A motor passes through a slot in a bulkhead, and iron dust must not follow it to the 220 V parts behind. Please close the gap under the motor.

Datum is the upper face of the bottom cover, which is screwed on from below after the motor is in. The motor is 55 mm across and lies level, its axis 34 mm above the datum. The bulkhead's slot is open at the bottom, 59 mm wide there and 57 mm at the motor's axis; above the axis it follows the motor with 1 mm of gap, which may stay. Your part rides on the cover, just behind the bulkhead. The motor's rear edge starts to taper at that point. The motor gets warm. We need 3,000 a year.

The cover comes up from below, so the seal can only wrap the lower half of the motor. It is a block 80 mm wide that ends at the motor's axis, 34 mm up, with a half-round of 55 mm cut into its top edge. Any higher, and it would have to stretch over the motor.

The slot is 59 mm wide at most, so 80 mm overlaps the bulkhead by more than 10 mm on each side. Silicone stands the motor's warmth and gives a little where the parts are not quite in line. The 5 mm thickness lets the piece stand upright on the cover and gives it a foot to glue. Since the motor tapers here, only the front edge of the half-round meets the full diameter.

A flat outline with no features in its thickness suits a steel-rule die. The two upper corners are rounded by 3 mm.

The part in FreeCAD (millimetres):

```python
"""Dust seal, drawn lying flat: y is its height, with the cover's upper face at y = 42, and z is its thickness."""

import FreeCAD as App
import Part
from FreeCAD import Vector

RAIL_H = 14
WHEEL_D = 70
AXLE_Z = RAIL_H + WHEEL_D / 2
MOTOR_Z = 27
MOTOR_D = 55
SKIRT_Z = 42
DUST_SEAL_W = 80
DUST_SEAL_R = 3
DUST_SEAL_T = 5

top = AXLE_Z + MOTOR_Z
seal = Part.makeBox(DUST_SEAL_W, top - SKIRT_Z, DUST_SEAL_T, Vector(-DUST_SEAL_W / 2, SKIRT_Z, 0))

# The two upper corners are rounded
corners = [
    e for e in seal.Edges
    if abs(e.CenterOfMass.y - top) < 0.01 and abs(e.CenterOfMass.z - DUST_SEAL_T / 2) < 0.01
]
seal = seal.makeFillet(DUST_SEAL_R, corners)

# Opening for the motor
seal = seal.cut(Part.makeCylinder(MOTOR_D / 2, DUST_SEAL_T + 2, Vector(0, top, -1)))

result = seal
Part.show(result)
```
